Vertical girders carry the lift of a drone's main rotors into its body. This is the last diagonal before the mast.

Datum: the craft's centre plane for x (outward), the ground for height.
- Upper chord: steel tube 22 mm in diameter, level, axis at 940 mm.
- Lower chord: steel tube 22 mm in diameter, rising outward at 23.2°, axis at 673 mm where x = 1,510.
- The diagonal meets the upper chord's axis at x = 1,354 and the lower one's at x = 1,505. Both points lie 5 mm inside the truss nodes.
- Two girders share one rotor's 2,650 N, which puts 1.0 kN of compression into this member. The load pulsates with the rotor, and reverses on landing.
- Welded joints, outdoor service, 80 pieces a year.

Between its two points the member is 309 mm long and mostly in compression. A round tube of 10 × 0.8 mm in S355 buckles at about 5.4 kN, so the 1.0 kN leaves a factor of five. The more useful figure is the stress at the welds: 1,000 N on 23 mm² is 43 MPa, kept low because the load pulsates with every turn of the rotor.

Each end is notched to the 22 mm chord it meets, one at the angle of the level chord and one at that of the rising chord. The tube then sits on the chord all round, and the thin walls can be TIG welded without filling a gap.

Sawing and a hole saw of the chords' diameter make both notches, with no special tooling for 80 pieces. There are no holes or fittings. The piece is painted after welding.

The model, in build123d:

```python
"""Girder diagonal D. It lies along x, from its point on the upper chord's axis, at the origin, to that on the lower one's; z points outward and up in the girder's plane."""

import math
from typing import NamedTuple
from build123d import *

X, Y, Z = Vector(1, 0, 0), Vector(0, 1, 0), Vector(0, 0, 1)
UP = (Align.CENTER, Align.CENTER, Align.MIN)
CUT = Mode.SUBTRACT
SIDES = (-1, 1)


class Section(NamedTuple):
    d: float
    wall: float
    square: bool = False


FRAME, MAST_POST, LIGHT_TUBE = Section(25, 1, True), Section(25, 1.5, True), Section(25, 0.8, True)
FRAME_CORNER = 2
CAGE_BRACE, SIDE_CHORD, STOUT_CHORD, SIDE_LACE = Section(16, 0.8), Section(22, 0.8), Section(22, 1), Section(10, 0.8)
ARM_CHORD, ARM_LACE, JOINT_POST, TIP_POST = Section(16, 0.8), Section(8, 0.8), Section(18, 1), Section(50, 1)
BOOM = Section(25, 0.8)
SKID = Section(32, 1.5)
SPIGOT = Section(22, 2.5)
TOW_PIN = Section(16, 2.5)
HALF = FRAME.d / 2
NODE_GAP = 5                                    # two diagonals meet a chord this far to each side of their node
CAGE_X, CAGE_Y, CAGE_LOW, CAGE_TOP = 500, 1135, 245, 940
BULKHEAD_Y, WINDOW_Y = 670, 190                 # the belts leave between the two middle frames
BEARER_X = 200
FLOOR_Z = CAGE_LOW + HALF
BRACE_INSET = 30
TANK_BEARER_X = 125
MAST_X, MAST_LOW, MAST_RAIL = 1617, 690, 55
BRACE_ROOT_Y, BRACE_TIP_Y = 1110, 250
INNER_RAIL_Y, OUTER_RAIL_Y = 275, 310
SIDE_OUTER_NODES, SIDE_INNER_NODES = (590, 816, 1079, 1271, 1440), (570, 845, 1100, 1349, 1510)
KNEE_FOOT_Y, KNEE_TOP_Z, MAST_DIAGONAL_X = 12, 828, 35       # the knee braces stay under the belt
ROOT, FOLD, TIP, ANCHOR = (545, CAGE_Y), (2065, 1765), (3000, 2100), (MAST_X + MAST_RAIL, 345)
ARM_TOP, ARM_LOW, ARM_ROOT_LOW = 930, 680, 258
LINK_SPAN, POST_LAND = 68, 16
STAY_DROP = 20                                  # stays and struts meet the posts this far inside the arm's chords
STAY_END_Z, STRUT_END_Z = (886, 910), (862, 934)
INNER_NODES, OUTER_NODES = (590, 950, 1170, 1476, 1714, 1975), (2095, 2365, 2644, 2935)
STAY_NODES, STRUT_NODES = (2955, 2797, 2658, 2477, 2340, 2200, 2070), (2055, 1965, 1880, 1815)
TIP_POST_Z, CANT = (580, 1035), 18
HINGE_PLAY = 0.1
ANCHOR_PLAY = 0.3
PLATE = 3
FOOT_LENGTH = 90
FOOT_PITCH = 64
BUSH_HOLE = 14
FLANGE = 3
CLEAR = {3: 3.4, 4: 4.5, 5: 5.5, 6: 6.6, 8: 9, 10: 10.5, 12: 12.5}
RIVET_NUT_HOLE = 7
SKID_X = 735
BOW_ANGLE = 26
SPIGOT_BOLT = 60
SPIGOT_LENGTH = 95
TOW_PIN_Y = 800
TOW_PIN_LENGTH = 75
BOOM_Y, BOOM_Z, BOOM_TIP = -470, 428, 2590
BOOM_STUB_X, BOOM_STAY_Z = 2370, (458, 530)
SPLIT_Z = 785
CASE_EAR = 13
GEARBOX_RAIL_Z, BEARER_HOLE_Y = SPLIT_Z - CASE_EAR - FLANGE - HALF, 60
PANEL_SCREW_X, PANEL_SCREW_Z = (-428, -142, 142, 428), (-268, 0, 268)
FLOOR_SCREW_X = (-386, -90, 90, 386)
PAN_SCREW_Y = 644
EDGE_SCREW_X = 476
BELLY_SCREW_X = 165
BELLY_SCREW_Y = (-600, -300, 0, 300, 600)
BUFFER_X = 440
STRAP_BOLT_X = 262
ENGINE_MOUNT_X = 280
COOLER_BEARER_X = 880
CAGE_MID = (CAGE_LOW + CAGE_TOP) / 2
BOW_WAY = -X.rotate(Axis.Y, BOW_ANGLE)          # from the right skid up its straight end
SKID_Z = SKID.d / 2


def image(point, sx, sy=1):
    """A point or direction of the right rear quarter, in the quarter (sx, sy)."""
    point = Vector(point)
    return Vector(sx * point.X, sy * point.Y, point.Z)


def facing(point, way, across=None):
    """The place at a point, with its z along a direction."""
    return Plane(origin=Vector(point), x_dir=across, z_dir=Vector(way)).location


def on_line(a, b, x):
    return a + (b - a) * ((x - a.X) / (b.X - a.X))


def level(xy, z):
    return Vector(*xy, z)


def square_to(way, axis):
    return way - axis * way.dot(axis)


class End(NamedTuple):
    """A tube's end: sawn square to a direction, or notched to the tube of diameter d that runs that way."""
    way: Vector
    d: float = 0


class Drilling(NamedTuple):
    """A hole at a point of the tube's axis: in the wall that lies that way, or through both walls."""
    at: Vector
    way: Vector
    d: float
    through: bool = False


class Tube(NamedTuple):
    section: Section
    a: Vector
    b: Vector
    start: End
    end: End
    up: Vector
    holes: tuple

    @property
    def length(self):
        return (self.b - self.a).length

    @property
    def way(self):
        return (self.b - self.a).normalized()

    def plane(self, sx=1, sy=1):
        return Plane(origin=image(self.a, sx, sy), x_dir=image(self.way, sx, sy), z_dir=image(self.up, sx, sy))

    def own(self, way):
        plane = self.plane()
        return Vector(way.dot(plane.x_dir), way.dot(plane.y_dir), way.dot(plane.z_dir))


TUBES = {}
SQUARE_HORN = 7                                 # a square tube ends this far from the axis of the round one that it is notched to


def member(name, section, a, b, start=None, end=None, holes=(), up=None):
    a, b = Vector(a), Vector(b)
    way = (b - a).normalized()
    start = start or End(way)
    end = end or start
    up = up or next(v for v in (square_to(w, way) for w in (start.way, end.way, Z, X)) if v.length > 0.01)
    TUBES[name] = Tube(section, a, b, start, end, up.normalized(), tuple(holes))
    return TUBES[name]


def onto(tube):
    return End(tube.way, tube.section.d)


def lacing(name, section, first, second, nodes):
    """Zigzag diagonals between two chords, through the nodes at these x; the first node lies on the first chord."""
    names = []
    for k, (x0, x1) in enumerate(zip(nodes, nodes[1:])):
        p, q = (first, second) if k % 2 == 0 else (second, first)
        onward = math.copysign(NODE_GAP, (x1 - x0) * p.way.X)
        names.append(f"{name} {'ABCDEF'[k]}")
        member(names[-1], section, on_line(p.a, p.b, x0) + p.way * onward, on_line(q.a, q.b, x1) - q.way * onward, onto(p), onto(q))
    return names


def across_cage(name, y, z, holes=()):
    member(name, FRAME, (HALF - CAGE_X, y, z), (CAGE_X - HALF, y, z), holes=[Drilling(Vector(x, y, z), *rest) for x, *rest in holes])


def along_cage(name, x, y0, y1, z, holes=(), up=None, section=FRAME):
    member(name, section, (x, y0, z), (x, y1, z), holes=[Drilling(Vector(x, y, z), *rest) for y, *rest in holes], up=up)


def bushes(places, way):
    return [(p, way, BUSH_HOLE, True) for p in places]


def foot_holes(middle):
    return [middle + s * FOOT_PITCH / 2 for s in SIDES]


PANEL_NUTS = [(x, Y, RIVET_NUT_HOLE) for x in PANEL_SCREW_X]
FLOOR_NUTS = [(x, Z, RIVET_NUT_HOLE) for x in FLOOR_SCREW_X]
BEARER_BUSHES = bushes([s * BEARER_HOLE_Y for s in SIDES], Z)
POST_Z = (FLOOR_Z, CAGE_TOP - HALF)
ENGINE_HOLES = bushes([s * ENGINE_MOUNT_X for s in SIDES], Z) + [(s * BELLY_SCREW_X, -Z, RIVET_NUT_HOLE) for s in SIDES]
along_cage("Longeron", CAGE_X, -CAGE_Y - HALF, CAGE_Y + HALF, CAGE_TOP, section=LIGHT_TUBE)
along_cage("Low longeron", CAGE_X, -CAGE_Y - HALF, CAGE_Y + HALF, CAGE_LOW, [(y, -Z, RIVET_NUT_HOLE) for y in BELLY_SCREW_Y], section=LIGHT_TUBE)
member("Cage post", LIGHT_TUBE, (CAGE_X, WINDOW_Y, POST_Z[0]), (CAGE_X, WINDOW_Y, POST_Z[1]))
member("Corner post", LIGHT_TUBE, (CAGE_X, CAGE_Y, POST_Z[0]), (CAGE_X, CAGE_Y, POST_Z[1]), up=Y,
       holes=[Drilling(Vector(CAGE_X, CAGE_Y, CAGE_MID + z), Y, RIVET_NUT_HOLE) for z in PANEL_SCREW_Z])
across_cage("Cross tube", WINDOW_Y, CAGE_TOP)
across_cage("End top tube", CAGE_Y, CAGE_TOP, PANEL_NUTS)
across_cage("End floor tube", CAGE_Y, CAGE_LOW, PANEL_NUTS + FLOOR_NUTS + [(s * BUFFER_X, -Z, RIVET_NUT_HOLE) for s in SIDES])
across_cage("Leg cross tube", BULKHEAD_Y, CAGE_LOW, FLOOR_NUTS)
across_cage("Engine cross tube", WINDOW_Y, CAGE_LOW, ENGINE_HOLES)
across_cage("Pan cross tube", WINDOW_Y, CAGE_LOW, ENGINE_HOLES + FLOOR_NUTS)
along_cage("Floor bearer", BEARER_X, WINDOW_Y + HALF, BULKHEAD_Y - HALF, CAGE_LOW, [(PAN_SCREW_Y, Z, RIVET_NUT_HOLE), (BELLY_SCREW_Y[-1], -Z, RIVET_NUT_HOLE)], section=LIGHT_TUBE)
along_cage("Tank bearer", TANK_BEARER_X, BULKHEAD_Y + HALF, CAGE_Y - HALF, CAGE_LOW, section=LIGHT_TUBE)
along_cage("Short bearer", BEARER_X, HALF - WINDOW_Y, WINDOW_Y - HALF, GEARBOX_RAIL_Z, BEARER_BUSHES)
along_cage("Side rail", CAGE_X, WINDOW_Y + HALF, BULKHEAD_Y - HALF, BOOM_Z, bushes(foot_holes(-BOOM_Y), X), X, LIGHT_TUBE)
member("Outrigger", LIGHT_TUBE, (BEARER_X + HALF, 0, CAGE_LOW), (CAGE_X - HALF, 0, CAGE_LOW),
       holes=[Drilling(Vector(STRAP_BOLT_X, 0, CAGE_LOW), Z, BUSH_HOLE, True), Drilling(Vector(EDGE_SCREW_X, 0, CAGE_LOW), Z, RIVET_NUT_HOLE)])
member("End bay brace", CAGE_BRACE, (CAGE_X, BULKHEAD_Y + BRACE_INSET, POST_Z[0]), (CAGE_X, CAGE_Y - BRACE_INSET, POST_Z[1]), End(Z))
member("Mid bay brace", CAGE_BRACE, (CAGE_X, BULKHEAD_Y - BRACE_INSET, BOOM_Z + HALF), (CAGE_X, WINDOW_Y + BRACE_INSET, POST_Z[1]), End(Z))
member("Roof brace", CAGE_BRACE, (HALF - CAGE_X, WINDOW_Y + BRACE_INSET, CAGE_TOP), (CAGE_X - HALF, BULKHEAD_Y - BRACE_INSET, CAGE_TOP), End(X))
FLANK, INNER_RAIL_X, OUTER_RAIL_X = CAGE_X + HALF, MAST_X - MAST_RAIL, MAST_X + MAST_RAIL
GIRDER_TOP = member("Girder top chord", STOUT_CHORD, (FLANK, WINDOW_Y, CAGE_TOP), (INNER_RAIL_X - HALF, WINDOW_Y, CAGE_TOP), End(X))
GIRDER_LOW = member("Girder low chord", SIDE_CHORD, (FLANK, WINDOW_Y, CAGE_LOW), (INNER_RAIL_X - HALF, WINDOW_Y, MAST_LOW), End(X))
BRACE_TOP = member("Side top chord", SIDE_CHORD, (FLANK, BRACE_ROOT_Y, CAGE_TOP), (INNER_RAIL_X - HALF, BRACE_TIP_Y, CAGE_TOP), End(X))
BRACE_LOW = member("Side low chord", SIDE_CHORD, (FLANK, BRACE_ROOT_Y, CAGE_LOW), (INNER_RAIL_X - HALF, BRACE_TIP_Y, MAST_LOW), End(X))
GIRDER_LACING = lacing("Girder diagonal", SIDE_LACE, GIRDER_LOW, GIRDER_TOP, SIDE_INNER_NODES)
SIDE_LACING = lacing("Side diagonal", SIDE_LACE, BRACE_LOW, BRACE_TOP, SIDE_OUTER_NODES)
COOLER_BEARER_Z = on_line(GIRDER_LOW.a, GIRDER_LOW.b, COOLER_BEARER_X).Z
member("Cooler bearer", FRAME, (COOLER_BEARER_X, -WINDOW_Y, COOLER_BEARER_Z), (COOLER_BEARER_X, WINDOW_Y, COOLER_BEARER_Z), onto(GIRDER_LOW), up=Z,
       holes=[Drilling(Vector(COOLER_BEARER_X, y, COOLER_BEARER_Z), *rest) for y, *rest in BEARER_BUSHES])
along_cage("Mast top rail", INNER_RAIL_X, -INNER_RAIL_Y, INNER_RAIL_Y, CAGE_TOP)
along_cage("Mast low rail", INNER_RAIL_X, BOOM_Y - FOOT_LENGTH / 2 - 5, OUTER_RAIL_Y, MAST_LOW, bushes(foot_holes(BOOM_Y), Z))
along_cage("Mast outer rail", OUTER_RAIL_X, -OUTER_RAIL_Y, OUTER_RAIL_Y, CAGE_TOP)
GUARD_Z = (MAST_LOW + CAGE_TOP) / 2
member("Mast post", MAST_POST, (INNER_RAIL_X, WINDOW_Y, MAST_LOW + HALF), (INNER_RAIL_X, WINDOW_Y, CAGE_TOP - HALF), up=Y,
       holes=[Drilling(Vector(INNER_RAIL_X, WINDOW_Y, GUARD_Z), Y, RIVET_NUT_HOLE)])
member("Mast knee", SIDE_LACE, (INNER_RAIL_X, KNEE_FOOT_Y, MAST_LOW + HALF), (INNER_RAIL_X, WINDOW_Y - HALF, KNEE_TOP_Z), End(Z), End(Y))
member("Mast diagonal", SIDE_LACE, (MAST_X - MAST_DIAGONAL_X, WINDOW_Y, MAST_LOW - HALF), (MAST_X + MAST_DIAGONAL_X, WINDOW_Y, CAGE_TOP + HALF), End(Z))
INNER_WAY = (level(FOLD, 0) - level(ROOT, 0)).normalized()
LINK = tuple(level(FOLD, 0) - INNER_WAY * LINK_SPAN)[:2]
FOLD_Z = (ARM_LOW - POST_LAND, ARM_TOP + POST_LAND)
ROOT_POST = member("Root post", JOINT_POST, level(ROOT, CAGE_LOW - HALF + FLANGE + HINGE_PLAY), level(ROOT, CAGE_TOP + HALF - FLANGE - HINGE_PLAY))
LINK_POST = member("Link post", JOINT_POST, level(LINK, FOLD_Z[0] - FLANGE - HINGE_PLAY), level(LINK, FOLD_Z[1] + FLANGE + HINGE_PLAY))
INNER_TOP = member("Inner top chord", ARM_CHORD, level(ROOT, ARM_TOP), level(LINK, ARM_TOP), onto(ROOT_POST))
INNER_LOW = member("Inner low chord", ARM_CHORD, level(ROOT, ARM_ROOT_LOW), level(LINK, ARM_LOW), onto(ROOT_POST))
INNER_LACING = lacing("Inner diagonal", ARM_LACE, INNER_LOW, INNER_TOP, INNER_NODES)
LEAN = Vector(-TIP[1], TIP[0], 0).normalized()
MOTOR_AXIS = Z * math.cos(math.radians(CANT)) + LEAN * math.sin(math.radians(CANT))
FOLD_POST = member("Fold post", JOINT_POST, level(FOLD, FOLD_Z[0]), level(FOLD, FOLD_Z[1]))
ANCHOR_POST = member("Anchor post", JOINT_POST, level(ANCHOR, MAST_LOW - HALF + FLANGE + ANCHOR_PLAY), level(ANCHOR, CAGE_TOP + HALF - FLANGE - ANCHOR_PLAY))
MOTOR_POST = member("Tip post", TIP_POST, level(TIP, TIP_POST_Z[0]), level(TIP, TIP_POST_Z[1]), End(MOTOR_AXIS))
OUTER_TOP = member("Outer chord", ARM_CHORD, level(FOLD, ARM_TOP), level(TIP, ARM_TOP), onto(FOLD_POST), onto(MOTOR_POST))
OUTER_LOW = OUTER_TOP._replace(a=level(FOLD, ARM_LOW), b=level(TIP, ARM_LOW))
STAY_TOP = member("Stay top chord", ARM_CHORD, level(TIP, ARM_TOP - STAY_DROP), level(ANCHOR, STAY_END_Z[1]), onto(MOTOR_POST), onto(ANCHOR_POST))
STAY_LOW = member("Stay low chord", ARM_CHORD, level(TIP, ARM_LOW + STAY_DROP), level(ANCHOR, STAY_END_Z[0]), onto(MOTOR_POST), onto(ANCHOR_POST))
STRUT_TOP = member("Strut top chord", ARM_CHORD, level(FOLD, ARM_TOP - STAY_DROP), level(ANCHOR, STRUT_END_Z[1]), onto(FOLD_POST))
STRUT_LOW = member("Strut low chord", ARM_CHORD, level(FOLD, ARM_LOW + STAY_DROP), level(ANCHOR, STRUT_END_Z[0]), onto(FOLD_POST))
OUTER_LACING = lacing("Outer diagonal", ARM_LACE, OUTER_TOP, OUTER_LOW, OUTER_NODES)
STAY_LACING = lacing("Stay diagonal", ARM_LACE, STAY_LOW, STAY_TOP, STAY_NODES)
STRUT_LACING = lacing("Strut diagonal", ARM_LACE, STRUT_TOP, STRUT_LOW, STRUT_NODES)
BOOM_TUBE = member("Boom tube", BOOM, (FLANK + FLANGE + PLATE, BOOM_Y, BOOM_Z), (BOOM_TIP, BOOM_Y, BOOM_Z))
BOOM_HANGER = member("Boom hanger", STOUT_CHORD, (INNER_RAIL_X, BOOM_Y, BOOM_Z), (INNER_RAIL_X, BOOM_Y, MAST_LOW - HALF - FLANGE - PLATE), onto(BOOM_TUBE), End(Z))
BOOM_STUB = member("Boom stub", JOINT_POST, (BOOM_STUB_X, BOOM_Y, BOOM_Z), (BOOM_STUB_X, BOOM_Y, BOOM_STAY_Z[0] + POST_LAND), onto(BOOM_TUBE), End(Z))
member("Boom stay", SIDE_LACE, (BOOM_STUB_X, BOOM_Y, BOOM_STAY_Z[0]), (INNER_RAIL_X, BOOM_Y, BOOM_STAY_Z[1]), onto(BOOM_STUB), onto(BOOM_HANGER))
SKID_NODE = Vector(SKID_X, BULKHEAD_Y, SKID_Z)
member("Skid spigot", SPIGOT, SKID_NODE, SKID_NODE + BOW_WAY * SPIGOT_LENGTH, End(Y, SKID.d), End(BOW_WAY), [Drilling(SKID_NODE + BOW_WAY * SPIGOT_BOLT, Y, CLEAR[6], True)])
member("Tow pin", TOW_PIN, (SKID_X, TOW_PIN_Y, SKID_Z), (SKID_X, TOW_PIN_Y, SKID_Z + TOW_PIN_LENGTH), End(Y, SKID.d), End(Z))


def tube_section(section, plane):
    with BuildSketch(plane) as sketch:
        if section.square:
            RectangleRounded(section.d, section.d, FRAME_CORNER)
            RectangleRounded(section.d - 2 * section.wall, section.d - 2 * section.wall, FRAME_CORNER - section.wall, mode=CUT)
        else:
            Circle(section.d / 2)
            Circle(section.d / 2 - section.wall, mode=CUT)
    return sketch.sketch


name = "Girder diagonal D"

tube, spare = TUBES[name], 60
with BuildPart() as part:
    extrude(tube_section(tube.section, Plane.YZ.offset(-spare)), tube.length + 2 * spare)
    for x, end, inward in ((0, tube.start, 1), (tube.length, tube.end, -1)):
        way = tube.own(end.way)
        normal = (square_to(X, way) if end.d else way * way.X).normalized() * inward
        horn = SQUARE_HORN * inward if end.d and tube.section.square else 0
        split(bisect_by=Plane((x + horn, 0, 0), z_dir=normal), keep=Keep.TOP)
        if end.d:
            with Locations(facing((x, 0, 0), way, square_to(-X * inward, way))):
                Cylinder(end.d / 2, 4 * spare, mode=CUT)
    for hole in tube.holes:
        with Locations(facing(((hole.at - tube.a).length, 0, 0), tube.own(hole.way))):
            Cylinder(hole.d / 2, 2 * tube.section.d, align=Align.CENTER if hole.through else UP, mode=CUT)

result = part.part
```
